The core of a duplex fibre connector holds two plug housings 6.25 mm apart, leads two 0.6 mm fibres into one cable, and carries 50 N of cable pull and 19.4 N sideways, acting 49.2 mm behind the plugs' front (datum), in damp air. Each housing's 4.0 socket, open at 20.5 with snap fingers (3.2 bore, tips at 14.8), turns half a turn outward on it, stopped by a lip 1.5 above the axis, ending at 21.4; in its 3.05 bore a spring seats at 11.3, and a 1.85 stem with flats 1.5 apart, ending at 13.6, retreats 0.8 without turning. A shell, 10.4 by 4.6 inside, slides back 5 with a 1 mm upright pin resting at 23, against a 1.9 by 13.6 spring lying 1.9 below the axis, and a 3.4 bore sleeve crimps 0.1 of yarn at 38.7 to 43.1 over a 1.7 by 5 steel liner; make 1,000,000 a year.

The sideways pull decides the layout, so seats, chamber and crimp post are one moulding with no joint, in V-0 polyamide 6 with 30% glass. The journals are 3.85 mm, a turning fit in the sockets. At their roots, 27.5 mm from the load, 267 N·mm each over 5.5 mm³ gives 49 MPa: bearable dry, too much for damp plain polyamide, which would keep some bend. Damp, the plain grade yields at about 40 MPa, so it would be overloaded by about a fifth. The grade with 30% glass bears about 80 MPa damp, 1.6 times the stress. The model gives the moulded sizes; the mould is cut for this grade's smaller shrinkage, and in hardened steel, because glass wears it.

A bead catches the fingers, with 0.25 mm of overtravel for snapping on. Keyed bores 1.65 mm across the flats stop the stems turning, and their floors end the 0.8 mm retreat. A block between the housings stops their lips.

The chamber narrows from 8.1 to 2.2 mm, so the fibres converge gently. It opens upward, with a rebate for a cover; the spring's trough opens downward. The mould therefore splits in the fibres' plane, with three core pins. The pin's slot ends the stroke at 5 mm. The post is 2.8 mm across, grooved for the yarn, with a 3.1 mm collar that still passes the sleeve.

CAD program (CadQuery, mm):

```python
"""Body. One moulding from the spring seats to the crimp post: it sets the pitch and bears a sideways pull without a joint.

V-0 polyamide 6 with 30% glass, for the journals' strength when damp. Sizes are as moulded; the mould allows for shrinkage.
"""

import math

import cadquery as cq

PITCH = 6.25
PLAY = 0.1  # a side, between mouldings that slide
FIT = 0.15  # on the diameter or width, where one piece turns or keys in another
DRAFT, ROOT_R = 0.5, 0.3
BLOCK_BACK = 20.5
SOCKET_D = 4
SOCKET_FRONT = 13.9
FINGER_TIP = 14.8
HOOK_D, RAMP_FRONT, RAMP_BACK = 3.2, 15.1, 16.3  # inside the fingers
OVERTRAVEL = 0.25  # a housing can be pushed this far past its place on the body, so that its bent fingers clear the bead
VISOR_Z = 1.5  # the housing's visor meets the body's stop just past 0 and 180 degrees
FLANGE_BACK = 5.8
STEM_D = 1.85
STEM_FLATS = 1.5
STEM_BACK = 13.6
SPRING_FITTED = 5.5
FERRULE_TRAVEL = 0.8
SEAT_D, SEAT_BEAD_LAND, FUNNEL, WAY_W, WAY_H = 2.9, 0.3, 0.15, 1.9, 1.2
BODY_W, BODY_H, BODY_R, BODY_FRONT, BODY_BACK = 10.2, 4.4, 0.9, 21.5, 38.5
BODY_SHOULDER_D, BODY_SHOULDER, BODY_BACK_D, BODY_WALL = 10.7, 30.4, 4.9, 0.9
CHAMBER_W, CHAMBER_FRONT, CHAMBER_SHOULDER, CHAMBER_BACK_W = 8.1, 23, 29.5, 2.2
COVER_Z, LEDGE = 1.3, 0.3
POST_D, POST_BORE, POST_L, COLLAR_D, COLLAR_L = 2.8, 1.5, 4.6, 3.1, 0.9
LINER_D, LINER_L = 1.7, 5
GROOVES, GROOVE_PITCH, GROOVE_DEPTH = 4, 0.8, 0.1
RETURN_D = 1.9
RETURN_FITTED = 13.6
RETURN_Z, TROUGH_WALL = -1.9, 0.5
PIN_D = 1
PIN_Y = 23
SLEEVE_L = 4.4
CRIMP_L = 3.2
STROKE = 5
SEAT_FRONT = FLANGE_BACK + SPRING_FITTED
SEAT_FLOOR = STEM_BACK + FERRULE_TRAVEL
CHAMBER_BACK = BODY_BACK - BODY_WALL
RETURN_FRONT = PIN_Y + PIN_D / 2
POST_BACK = BODY_BACK + POST_L
SLEEVE_FRONT = POST_BACK - SLEEVE_L
VISOR_BACK = BODY_FRONT - PLAY
BODY_FACE = VISOR_BACK + OVERTRAVEL  # just inside the shell's mouth


def across(y):
    """The plane across the connector at y; its normal points to the rear."""
    return cq.Plane(origin=(0, y, 0), xDir=(1, 0, 0), normal=(0, 1, 0))


def both_sides(half):
    """A plan outline from its right half."""
    return half + [(-x, y) for x, y in reversed(half)]


def stem_section(workplane, grow):
    """The stem's round section with its two flats."""
    r, flat = (STEM_D + grow) / 2, (STEM_FLATS + grow) / 2
    x = math.sqrt(r**2 - flat**2)
    return (
        workplane.moveTo(-x, flat)
        .lineTo(x, flat)
        .threePointArc((r, 0), (x, -flat))
        .lineTo(-x, -flat)
        .threePointArc((-r, 0), (-x, flat))
        .close()
    )


def make_seat_bore():
    """A funnel and a keyed socket for the flange's stem, whose floor ends the ferrule's travel, and a wide way in which the fibre begins its bend."""
    socket_front = SEAT_FRONT + 2 * FUNNEL
    mouth = stem_section(cq.Workplane(across(SEAT_FRONT)), FIT + 2 * FUNNEL)
    funnel = stem_section(mouth.workplane(offset=2 * FUNNEL), FIT).loft()
    socket = stem_section(cq.Workplane(across(socket_front)), FIT).extrude(SEAT_FLOOR - socket_front)
    way = (
        cq.Workplane(across(SEAT_FLOOR))
        .slot2D(WAY_W, WAY_H)
        .extrude(CHAMBER_FRONT + ROOT_R - SEAT_FLOOR, taper=DRAFT)
    )
    return funnel.union(socket).union(way)


def make_seat():
    """Nose, snap bead, groove for the fingers, and the journal on which the housing turns."""
    r, groove, journal = SEAT_D / 2, (HOOK_D - FIT) / 2, (SOCKET_D - FIT) / 2
    root_r = ROOT_R - PLAY / 2
    return (
        cq.Workplane("XY")
        .moveTo(0, SEAT_FRONT)
        .lineTo(r, SEAT_FRONT)
        .lineTo(r, SOCKET_FRONT + OVERTRAVEL)
        .lineTo(journal, FINGER_TIP - SEAT_BEAD_LAND)
        .lineTo(journal, FINGER_TIP)
        .lineTo(groove, FINGER_TIP)
        .lineTo(groove, RAMP_FRONT + 2 * PLAY)
        .lineTo(journal, RAMP_BACK + 2 * PLAY)
        .lineTo(journal, BODY_FACE - root_r)
        .tangentArcPoint((root_r, root_r))
        .lineTo(0, BODY_FACE)
        .close()
        .revolve(360, (0, 0, 0), (0, 1, 0))
    )


def make_body_form():
    """The outside of the closed body."""
    shoulder_r = BODY_SHOULDER_D / 2
    turned = (
        cq.Workplane("XY")
        .polyline([(0, BODY_FRONT), (shoulder_r, BODY_FRONT), (shoulder_r, BODY_SHOULDER),
                   (BODY_BACK_D / 2, BODY_BACK), (0, BODY_BACK)])
        .close()
        .revolve(360, (0, 0, 0), (0, 1, 0))
    )
    return (
        cq.Workplane(across(BODY_FACE))
        .placeSketch(body_section)
        .extrude(BODY_BACK - BODY_FACE, taper=DRAFT)
        .intersect(turned)
    )


def make_chamber():
    """The room in which the fibres part and bow, over the return spring's tunnel, and the rebate for the cover."""
    floor = BODY_WALL - BODY_H / 2
    # The island in which the pin slides
    island_w = PIN_D + 2 * (PLAY + TROUGH_WALL + LEDGE)
    island = (
        cq.Workplane("XY", origin=(0, PIN_Y, floor))
        .slot2D(2 * STROKE + island_w, island_w, 90)
        .extrude(COVER_Z - floor)
    )
    tunnel = (
        cq.Workplane(across(BODY_FRONT))
        .center(0, -RETURN_Z)
        .circle(RETURN_D / 2 + PLAY + TROUGH_WALL)
        .extrude(BODY_BACK - BODY_FRONT)
    )
    return (
        cq.Workplane("XY", origin=(0, 0, floor))
        .polyline(both_sides([(CHAMBER_W / 2, CHAMBER_FRONT), (CHAMBER_W / 2, CHAMBER_SHOULDER), (CHAMBER_BACK_W / 2, CHAMBER_BACK)]))
        .close()
        .extrude(COVER_Z - floor)
        .cut(island)
        .edges("|Z")
        .filter(lambda e: abs(e.Center().y - PIN_Y - STROKE) > PLAY)
        .fillet(ROOT_R)
        .faces(">Z")
        .wires()
        .toPending()
        .offset2D(LEDGE)
        .extrude(BODY_H / 2 - COVER_Z)
        .cut(tunnel)
    )


def make_post_bore():
    liner = cq.Workplane(across(POST_BACK)).circle(LINER_D / 2).extrude(-LINER_L)
    return cq.Workplane(across(CHAMBER_BACK)).circle(POST_BORE / 2).extrude(POST_BACK - CHAMBER_BACK).union(liner)


def make_post():
    """The crimp post: a waist, and a collar that locks the crimp."""
    first = SLEEVE_FRONT + CRIMP_L / 2 - (GROOVES - 1) * GROOVE_PITCH / 2
    grooves = (
        cq.Workplane("XY")
        .pushPoints([(POST_D / 2, first + i * GROOVE_PITCH) for i in range(GROOVES)])
        .rect(2 * GROOVE_DEPTH, GROOVE_PITCH / 2)
        .revolve(360, (0, 0, 0), (0, 1, 0))
    )
    return (
        cq.Workplane("XY")
        .polyline([(0, BODY_BACK), (POST_D / 2, BODY_BACK), (POST_D / 2, SLEEVE_FRONT + CRIMP_L),
                   (COLLAR_D / 2, POST_BACK - COLLAR_L), (COLLAR_D / 2, POST_BACK), (0, POST_BACK)])
        .close()
        .revolve(360, (0, 0, 0), (0, 1, 0))
        .cut(grooves)
    )


body_section = cq.Sketch().rect(BODY_W, BODY_H).vertices().fillet(BODY_R)

seat = make_seat()
envelope = cq.Workplane(across(SEAT_FRONT)).placeSketch(body_section).extrude(BODY_FACE - SEAT_FRONT)
body = (
    seat.translate((-PITCH / 2, 0, 0))
    .union(seat.translate((PITCH / 2, 0, 0)))
    .intersect(envelope)
    .union(make_body_form())
)

# Stop between the plug housings
stop = (
    cq.Workplane(across(BODY_FACE))
    .rect(PITCH, 2 * (VISOR_Z - PLAY))
    .extrude(BLOCK_BACK + OVERTRAVEL - BODY_FACE)
)
body = body.union(stop)

# Grooved crimp post
body = body.union(make_post())

seat_bore = make_seat_bore()
for x in (-PITCH / 2, PITCH / 2):
    body = body.cut(seat_bore.translate((x, 0, 0)))
body = body.cut(make_chamber()).cut(make_post_bore())

# A trough cages the return spring; the slot's end meets the pin at the end of the stroke
trough_w = RETURN_D + 2 * PLAY
trough = (
    cq.Workplane(across(RETURN_FRONT - PLAY))
    .center(0, BODY_H / 2 - RETURN_Z)
    .slot2D(BODY_H + trough_w, trough_w, 90)
    .extrude(RETURN_FITTED + PLAY)
)
slot_l = STROKE + PIN_D + PLAY
pin_slot = (
    cq.Workplane("XY", origin=(0, RETURN_FRONT + STROKE - slot_l / 2, 0))
    .slot2D(slot_l, PIN_D + 2 * PLAY, 90)
    .extrude(BODY_H, both=True)
)
result = body.cut(trough).cut(pin_slot)
```
